A racing quadcopter carries its battery strapped under a flat belly. This part lies between the two. The datum is the belly's centre, with x across the craft and y along it.

- The belly is flat over 41 × 41 mm. A 12 mm hole at its centre must stay open for threading the strap.
- Four screw heads, 5.7 mm across and 1.65 mm high, stand on it at x ±15.25, y ±15.25. The battery must never touch them.
- The battery is 35 mm wide in x and weighs up to 250 g. In a full-throttle turn it pulls away from the belly with about 25 N. A strap 20 mm wide, running in x, is drawn tighter than that.
- The battery must not slide, and the part stays on the craft when the battery is changed.
- Dust and grass.
- 1,500 a year.

The battery needs grip and a soft seat that stands higher than the screw heads. I cut it from 3 mm EPDM sheet with adhesive on one face. EPDM grips, and it stands weather. The sheet leaves 1.35 mm between battery and heads.

A plain 35 mm wide rectangle would cover the heads, so the outline is a cross: 35 mm wide over the middle 23 mm, and 23 mm wide out to 40 mm long. Its edges pass 0.9 mm from the heads. The wide arm gives the full battery width under the strap, and the long arm stops the battery rocking end to end. A 12 mm hole matches the belly's.

The area is about 1,080 mm², so a strap pull of 60 N, over twice the battery's, presses it with only 0.06 MPa and the clearance hardly changes. A flat shape with one thickness needs just one cutting die.

The model, in build123d:

```python
"""Battery pad. Self-adhesive rubber between the stack screws' heads"""

import math
from build123d import *

CUSHION_T, CUSHION_X, CUSHION_Y, CUSHION_NOTCH = 3, 17.5, 20, 11.5  # rubber seat for a 35 wide battery, higher than the screw heads
BOTTOM_WINDOW = 12


def outline(corners):
    """A face through corners (x, y) or (x, y, radius)."""
    edges, ends = [], []
    for before, corner, after in zip(corners[-1:] + corners[:-1], corners, corners[1:] + corners[:1]):
        at = Vector(corner[:2])
        if len(corner) < 3:
            ends.append((at, at))
            continue
        back, on = (Vector(before[:2]) - at).normalized(), (Vector(after[:2]) - at).normalized()
        half = math.acos(back.dot(on)) / 2
        run, rise = corner[2] / math.tan(half), corner[2] / math.sin(half) - corner[2]
        ends.append((at + back * run, at + on * run))
        edges.append(Edge.make_three_point_arc(ends[-1][0], at + (back + on).normalized() * rise, ends[-1][1]))
    edges += [Edge.make_line(a[1], b[0]) for a, b in zip(ends, ends[1:] + ends[:1]) if (a[1] - b[0]).length > 1e-5]
    face = Face(Wire.combine(edges)[0])
    return face if face.normal_at().Z > 0 else -face


def four_quarters(quarter):
    half = quarter + [(-x, *rest) for x, *rest in reversed(quarter)]
    return half + [(x, -y, *rest) for x, y, *rest in reversed(half)]


CUSHION_CORNERS = four_quarters([(CUSHION_X, CUSHION_NOTCH, 2), (CUSHION_NOTCH, CUSHION_NOTCH, 3), (CUSHION_NOTCH, CUSHION_Y, 2)])

with BuildPart() as pad:
    extrude(outline(CUSHION_CORNERS), CUSHION_T)
    Hole(BOTTOM_WINDOW / 2)

result = pad.part
```
